For a wooden tongue drum with tongues 36.5 mm wide, we need the soft striking end of the mallet, 800 a year, which must hit one tongue at a time from any side with blows of about 100 N and neither dent the wood nor fly off. It goes on a 9 mm wooden shaft whose end has a 1 mm lead-in and a groove, 8 mm in diameter, from 4 to 7 mm behind the tip; the tip lies 5 mm past the head's middle, and a sleeve on the shaft starts 15 mm behind the tip. The whole mallet must stay under 40 g, of which shaft and sleeve take 17 g.

Natural rubber is soft enough for the wood and stretches enough to hold itself on. The head is a flattened ball, 27 mm across and 21 mm along the shaft. It is round about the shaft, so any side can strike, and it is narrower than a tongue. It weighs about 7 g.

The blind hole is 8.2 mm, so the 9 mm shaft stretches it by a tenth, and the rubber closes into the groove. The hole ends 5 mm past the middle, which leaves 5.5 mm of rubber over the tip and about 9 mm around the shaft where the blow lands. Its mouth meets the sleeve.

It is compression-moulded in two halves that part at the widest line, square to the hole, with a core pin to form it. The parting leaves a seam 0.2 mm high and 0.4 mm wide.

CAD program (OpenSCAD, mm):

```openscad
// Mallet head.

$fn = 96;

seam_h = 0.2; // the mould's seam round the head
seam_w = 0.4;
head_d = 27;
head_l = 21;
shaft_in = 5; // the head is stretched on, to past its middle
head_hole_d = 8.2;

module head() {
    rotate_extrude()
        polygon([
            for (i = [0 : $fn / 2])
                let (a = -90 + i * 360 / $fn)
                [(head_d / 2 - seam_h) * cos(a), head_l / 2 * sin(a)]
        ]);
}

module seam() {
    cylinder(d = head_d, h = seam_w, center = true);
}

module hole() {
    translate([0, 0, -shaft_in])
        cylinder(d = head_hole_d, h = head_l);
}

difference() {
    union() {
        head();
        seam();
    }
    hole();
}
```
